- Job: label-side half of a plug-in optical module's shell.
- Datum: x from the centre, y back from the nose's front, z from the nose's underside; mm.
- Cage: 18.35 wide, top at z 11.2; flaps catch at y 35.8. The nose takes a 125 N pull.
- Other half: joins at z 6.4. Its tongue, 0.6 x 0.5, must press a conductive gasket 0.75 high by 10 to 30%, along x ±8.1 (y 57.4 to 39.55) and ±4.55 (to y 16.5), then across.
- Fibre mouth: 12.7 wide, roof at z 8.55. Behind it sits a port insert, 13.34 wide at y 2.3 to 3.4, then 11.9 to y 13.05. Conductive foam, 11 x 3 x 1.5, lies on the insert's top (z 8.4), centred at y 11.5, and is squeezed to 1.05; a keeper plate, 10 wide and up to z 8.1, stands behind the insert at y 14.6 to 14.9. A bail draws the release slider up to 2.3 forward. Its strips run outside x ±8.75 (±7.89 at y 35.8), below z 9.75; on the nose, to y 7, they lie outside x ±7.6, and a bridge joins them above z 11.8. Their rear ends turn in to x ±5.7 behind the springs, at y 37.9 to 38.3, z 5.15 to 8.75.
- Board: top at z 8.95, holes of 1.6 at x ±4.9, y 42.9; pushed forward with 60 N.
- Thermal pad: 8 x 5 x 1.5, centred at y 48.5 on the board, to be squeezed 10 to 30%.
- Two springs, 1.4 across: x ±6.35, z 7.2, y 29.7 to 37.9.
- Two pivots: knurled shanks 0.9 x 2.1, entering the nose's sides (x ±7.5) at y 2.5, z 10.3.
- M1.6 countersunk screws at x ±7.3, y 11.2 and 59.
- Label 15.4 x 25.2 x 0.1.
- 200,000 a year, case up to 70 °C.

Zinc, hot-chamber die cast and plated with copper and nickel, gives thin walls, a conducting joint and a heat path in one piece. The roof is 0.9 thick, and 0.75 under the label's recess.

All inner features face the seam and come straight off the core. The foam's seat centres on y 11.3, and the foam's designer is asked to place the foam there too, 0.2 forward of the brief's y 11.5. Centred on y 11.5, the seat would reach y 13.25, 0.15 past the front of the shoulders that stop the port insert (y 13.1), and its two rear corners would lock on the core. Now it ends at y 13.05, and the foam, at y 9.8 to 12.8, still lies wholly on the insert. The spring troughs are 1.6 wide and open downward, so the springs are pressed in straight from the seam. The groove is 0.8 wide and 1.1 deep: with the tongue in, 0.6 is left for the gasket, a 20% squeeze.

Two 1.52 pegs locate the board. Their shear at 60 N is 60 / (2 x 1.81) = 17 MPa. A low pedestal ends 1.15 above the board and squeezes the pad by 23%.

The pivot holes run across the die's pull, so they are drilled: 0.8 in diameter for a press fit, and 2.6 deep so that the shanks don't bottom. The screw holes are drilled 1.8 and countersunk to 3.2 in the same jig.

The part in FreeCAD (millimetres):

```python
"""Cover."""

import FreeCAD as App
import Part
from FreeCAD import Vector
from math import cos, radians, sin, tan

HALF_W, LENGTH, BODY_H = 18.35 / 2, 69.6, 8.5
BODY_Z, SEAM_Z = 2.7, 6.4
TOP_Z = BODY_Z + BODY_H
STOP_Y = LENGTH - 4.2
SHOULDER_Y = STOP_Y - 29.6
WALL_END = 61.4
LIP_X, LIP_END, LIP_T = 7.2, 66.8, 0.65
DRAFT, CORE_DRAFT, EDGE = 0.5, 2, 0.2
COVER_PARTING = TOP_Z - 0.3
NOSE_X, NOSE_Z, NOSE_END = 7.5, 11.6, 16.4
BLOCK_Y, BLOCK_Z = 7.1, 12.4
MOUTH_X = 6.8
MOUTH_ROOF = 8.55
RIB_X, RIB_Y = 6.35, 1.2  # ribs in the mouth, which hold the receptacle
NOSE_POCKETS, NOSE_POCKET_DEPTH = [(1.4, (1, 3.6)), ((2.9, 4.6), (1.4, 3.6))], 0.3  # partly under the slider's bridge
RECESS_Z = (4, 9.9)
RECESS = [(NOSE_X, (0, 9.5)), (8.65, (8.9, 26)), (7.85, (25.5, SHOULDER_Y + 1))]
TIP_POCKET_Z, TIP_POCKET_END = (5.7, 8.2), 38.6
SHOULDER_X, LEAD_OUT = 8.8, 1.8  # the shoulders stand lower than the ramps' crests, and a slope leads the cage's flaps out
ROOF_Z = 10.3
BAY_X, BAY_Y, KEEPER_BAY_X = 6.03, 9.8, 5.2
BULKHEAD, REAR_WALL = (14.9, 17.5), 60.4
FRONT_ROOM_X, REAR_ROOM_X, REAR_ROOM_Y = 3.55, 7.1, (40.55, 57.6)
BOSS_X = 5.7
BROW_X = 4
SIDE_ROOM = ((5.55, 7.15), (BULKHEAD[1], 28.7))
SEAT_X, SEATS_Y = 6.25, ((41.2, 44), (55.4, 57.1))  # the board lies on these ledges of the base
PEG_X = 4.9
PEG_Y = 42.9
PEG_D = 1.52
SEAM_PATH = [(8.1, 57.4), (8.1, 39.55), (4.55, 39.55), (4.55, 16.5)]
SEAM_R = 0.9
GROOVE_W = 0.8
GROOVE_DEPTH = 1.1
SCREW_X, FRONT_SCREW_Y, REAR_SCREW_Y = 7.3, 11.2, 59
SINK_D = 3.2
CLEAR_D = 1.8
LABEL_SIZE, LABEL_R, LABEL_Y, LABEL_SINK = (15.4, 25.2, 0.1), 1, 42.4, 0.15
PIVOT_Y = 2.5
PIVOT_Z = 10.3
SWING = 60
PIN_HOLE_D = 0.8
PIN_HOLE_DEPTH = 2.6
TOOTH_Y = 4.7
TOOTH_Z = (PIVOT_Z - 1.2, PIVOT_Z)


def swung(y, z):
    """Where a point of the bail lies when it is open."""
    along, up, angle = y - PIVOT_Y, z - PIVOT_Z, radians(SWING)
    return PIVOT_Y + along * cos(angle) + up * sin(angle), PIVOT_Z - along * sin(angle) + up * cos(angle)


STROKE = TOOTH_Y - swung(TOOTH_Y, TOOTH_Z[0])[0]
SLIDER_T = 0.4
HOOK_Y = 38.1
EAR_Z = (5.15, 8.75)
TRAVEL = STROKE + 0.15
SPRING_D = 1.4
SPRING_L = 8.2
SPRING_X = 6.35
SPRING_END = HOOK_Y - SLIDER_T / 2
SPRING_Y = SPRING_END - SPRING_L
TROUGH = SPRING_D / 2 + 0.1
SPRING_Z = SEAM_Z + TROUGH
FACE_Y = 2.3
FLANGE_END = 3.4
CATCH_Y = 2.3
FLOAT = 0.08  # of the receptacle in the shells, beside and above it
END_DRAFT = 0.07  # what its draft takes off each face at its rear end
FERRULE_Y = CATCH_Y + 8.3
FERRULE_L = 4
FERRULE_PLAY = 0.05
COLLAR_L = 1.5
RECEPTACLE_END = FERRULE_Y + FERRULE_L - COLLAR_L - FERRULE_PLAY  # the port insert's rear end
FOAM_SIZE, FOAM_Y, FOAM_SQUEEZE = (11, 3, 1.5), 11.3, 0.45  # the seat ends before the receptacle's shoulders, to come off the core
FOAM_Z = MOUTH_ROOF - FLOAT + FOAM_SIZE[2] - FOAM_SQUEEZE - END_DRAFT
BOARD_T = 1
BOARD_PLAY = 0.1
BOARD_Z = (TOP_Z - 2.25 - BOARD_T, TOP_Z - 2.25)
NECK_X = BOSS_X - 0.4
PAD_SIZE = (8, 5, 1.5)
PAD_Y = 48.5
PAD_SQUEEZE = 0.35
PEDESTAL_Z = BOARD_Z[1] + PAD_SIZE[2] - PAD_SQUEEZE


def mirrored(solid):
    """A solid together with its mirror image on the other side."""
    return solid.fuse(solid.mirror(Vector(0, 0, 0), Vector(1, 0, 0))).removeSplitter()


def prism(points, height):
    """An upright prism on the seam's plane."""
    corners = [Vector(x, y, SEAM_Z) for x, y in points]
    return Part.Face(Part.makePolygon(corners + corners[:1])).extrude(Vector(0, 0, height))


def wedge(u, v, w, u_insets, v_insets):
    """A block over u, v and w, with its sides set in by the given amounts at the bottom and at the top."""
    (u_low, u_high), (v_low, v_high) = u_insets, v_insets
    solid = Part.makeWedge(
        u[0] + u_low, w[0], v_low - v[1], v_high - v[1], u[0] + u_high,
        u[1] - u_low, w[1], -v[0] - v_low, -v[0] - v_high, u[1] - u_high,
    )
    solid.rotate(Vector(0, 0, 0), Vector(1, 0, 0), 90)  # the wedge rises along y
    return solid


def pad(u, v, w, radius=0, taper=DRAFT, edge=0):
    """A drafted boss or pocket over v, widest at w[0]. u is a half width, or (from, to) for one on each side."""
    paired = isinstance(u, tuple)
    u0, u1 = u if paired else (-u, u)
    inset = abs(w[1] - w[0]) * tan(radians(taper))
    (bottom, low), (top, high) = sorted([(w[0], 0), (w[1], inset)])
    if radius:
        inner_u, inner_v = (u0 + radius, u1 - radius), (v[0] + radius, v[1] - radius)
        parts = [wedge((u0, u1), inner_v, (bottom, top), (low, high), (0, 0))]
        for i, (x, y) in enumerate((
            (inner_u[1], inner_v[1]),
            (inner_u[0], inner_v[1]),
            (inner_u[0], inner_v[0]),
            (inner_u[1], inner_v[0]),
        )):
            centre, up = Vector(x, y, bottom), Vector(0, 0, 1)
            corner = Part.makeCone(radius - low, radius - high, top - bottom, centre, up, 90)
            corner.rotate(centre, up, 90 * i)
            parts.append(corner)
        solid = wedge(inner_u, v, (bottom, top), (0, 0), (low, high)).multiFuse(parts).removeSplitter()
    else:
        solid = wedge((u0, u1), v, (bottom, top), (low, high), (low, high))
    if edge:
        rim = [e for e in solid.Edges if all(abs(p.Z - w[1]) < 1e-5 for p in e.Vertexes)]
        solid = solid.makeFillet(edge, rim)
    if paired:
        return Part.makeCompound([solid, solid.translated(Vector(-u0 - u1, 0, 0))])
    return solid


def core(u, v, w, radius=0.6, edge=0.35):
    """A cored pocket in a casting."""
    return pad(u, v, w, radius, CORE_DRAFT, edge)


def around(size, y, margin):
    """Half width and span of the seat for a sheet."""
    return size[0] / 2 + margin, (y - size[1] / 2 - margin, y + size[1] / 2 + margin)


def seam_bounds(margin, height):
    """Half of the room within the seam's line, widened by margin."""
    rear_x, front_x = SEAM_PATH[0][0] + margin, SEAM_PATH[2][0] + margin
    end, step_y, front_y = SEAM_PATH[0][1], SEAM_PATH[1][1] - margin, SEAM_PATH[3][1] - margin
    outer, inner = SEAM_R + margin, SEAM_R - margin
    solid = prism(
        [(0, front_y), (front_x, front_y), (front_x, step_y), (rear_x, step_y), (rear_x, end), (0, end)],
        height,
    )
    for x, y, radius in ((front_x, front_y, outer), (front_x, step_y, inner), (rear_x, step_y, outer)):
        corner = [e for e in solid.Edges if all(abs(p.X - x) < 1e-5 and abs(p.Y - y) < 1e-5 for p in e.Vertexes)]
        solid = solid.makeFillet(radius, corner)
    return solid


def seam(width, height):
    """The seam's tongue, groove or gasket: along both walls and across the bulkhead."""
    half = seam_bounds(width / 2, height).cut(seam_bounds(-width / 2, height))
    return mirrored(half)


# Nose, raised block, roof, walls and lip, drafted both ways from the parting; label recess
z = COVER_PARTING
cover = pad(NOSE_X, (0, BLOCK_Y + 1), (z, NOSE_Z), edge=EDGE)
for boss in (
    pad(HALF_W, (BLOCK_Y, NOSE_END), (z, BLOCK_Z), edge=EDGE),
    pad(HALF_W, (BLOCK_Y, WALL_END), (z, TOP_Z), edge=EDGE),
    pad(HALF_W, (BLOCK_Y, WALL_END), (z, RECESS_Z[1])),
    pad(HALF_W, (SHOULDER_Y, WALL_END), (z, SEAM_Z)),
):
    cover = cover.fuse(boss).removeSplitter()
for half_width, span in RECESS:
    cover = cover.fuse(pad(half_width, span, (z, SEAM_Z))).removeSplitter()
for face in (TOP_Z, TOP_Z - LIP_T):
    cover = cover.fuse(pad(LIP_X, (REAR_WALL, LIP_END), (z, face), 0.3)).removeSplitter()
cover = cover.cut(core(*around(LABEL_SIZE, LABEL_Y, 0.4), (TOP_Z, TOP_Z - LABEL_SINK), LABEL_R, 0))
for across, along in NOSE_POCKETS:
    cover = cover.cut(core(across, along, (NOSE_Z, NOSE_Z - NOSE_POCKET_DEPTH), 0.4, 0))

# Mouth, the foam's seat, and the pocket that thins the brow
# The receptacle sits between ribs and shoulders, with the keeper behind it
for half_width, span in (
    (MOUTH_X, (-1, RIB_Y)),
    (RIB_X, (-1, FACE_Y + 1)),
    (MOUTH_X, (FACE_Y - 0.05, BAY_Y)),
    (BAY_X, (BAY_Y - 1, RECEPTACLE_END + 0.05)),
    (KEEPER_BAY_X, (RECEPTACLE_END - 1, BULKHEAD[0] + 0.04)),
):
    cover = cover.cut(pad(half_width, span, (SEAM_Z, MOUTH_ROOF))).removeSplitter()
cover = cover.cut(core(*around(FOAM_SIZE, FOAM_Y, 0.25), (MOUTH_ROOF, FOAM_Z), edge=0))
cover = cover.cut(core(BROW_X, (FLANGE_END + 0.8, BAY_Y - 1), (MOUTH_ROOF, ROOF_Z))).removeSplitter()

# Rooms, cored down to just over the board and then to the roof
over_board = BOARD_Z[1] + BOARD_PLAY
for room in (
    core(*SIDE_ROOM, (SEAM_Z, ROOF_Z)),
    core(FRONT_ROOM_X, (BULKHEAD[1], SEATS_Y[0][1] + 1), (SEAM_Z, ROOF_Z)),
    core(REAR_ROOM_X, REAR_ROOM_Y, (SEAM_Z, over_board), edge=0),
    core(BOSS_X, (REAR_ROOM_Y[1] - 1, WALL_END + 1), (SEAM_Z, over_board + 0.1), edge=0),
    core(SEAT_X, (SEATS_Y[0][1], REAR_ROOM_Y[1] - 0.2), (over_board, ROOF_Z)),
    core(NECK_X, (REAR_ROOM_Y[1] - 2, REAR_WALL), (over_board, ROOF_Z)),
):
    cover = cover.cut(room).removeSplitter()

# Pedestal, pegs, latch, spring troughs, groove
cover = cover.fuse(pad(*around(PAD_SIZE, PAD_Y, 0.3), (ROOF_Z, PEDESTAL_Z), 0.6, CORE_DRAFT))
for x in (-PEG_X, PEG_X):
    peg = Part.makeCone(
        PEG_D / 2,
        PEG_D / 2 - BOARD_T * tan(radians(1)),
        BOARD_T,
        Vector(x, PEG_Y, over_board),
        Vector(0, 0, -1),
    )
    cover = cover.fuse(peg)
cover = cover.removeSplitter()

# The shoulders' slopes, the tips' pockets and the ears' channels
slopes = mirrored(prism(
    [
        (SHOULDER_X, SHOULDER_Y - 0.1),
        (SHOULDER_X, SHOULDER_Y),
        (HALF_W, SHOULDER_Y + LEAD_OUT),
        (HALF_W, SHOULDER_Y - 0.1),
    ],
    RECESS_Z[1] - SEAM_Z,
))
latch_span = (SPRING_END - TRAVEL - 0.3, TIP_POCKET_END)
trough_x = (SPRING_X - TROUGH, SPRING_X + TROUGH)
for pocket in (
    slopes,
    pad((SPRING_X, HALF_W + 1), latch_span, (SEAM_Z, TIP_POCKET_Z[1])),
    pad(trough_x, latch_span, (SEAM_Z, EAR_Z[1] + 0.2)),
    pad(trough_x, (SPRING_Y, SPRING_END), (SEAM_Z, SPRING_Z + TROUGH)),
    seam(GROOVE_W, GROOVE_DEPTH),
):
    cover = cover.cut(pocket).removeSplitter()

# Screw holes
for y, top in ((FRONT_SCREW_Y, BLOCK_Z), (REAR_SCREW_Y, TOP_Z)):
    for x in (-SCREW_X, SCREW_X):
        centre, down = Vector(x, y, top), Vector(0, 0, -1)
        cover = cover.cut(Part.makeCylinder(CLEAR_D / 2, top - BODY_Z, centre, down))
        cover = cover.cut(Part.makeCone(SINK_D / 2, 0, SINK_D / 2, centre, down))

# Holes for the bail's pins
pin_holes = mirrored(
    Part.makeCylinder(PIN_HOLE_D / 2, PIN_HOLE_DEPTH, Vector(NOSE_X, PIVOT_Y, PIVOT_Z), Vector(-1, 0, 0))
)
cover = cover.cut(pin_holes).removeSplitter()

result = cover
Part.show(result)
```
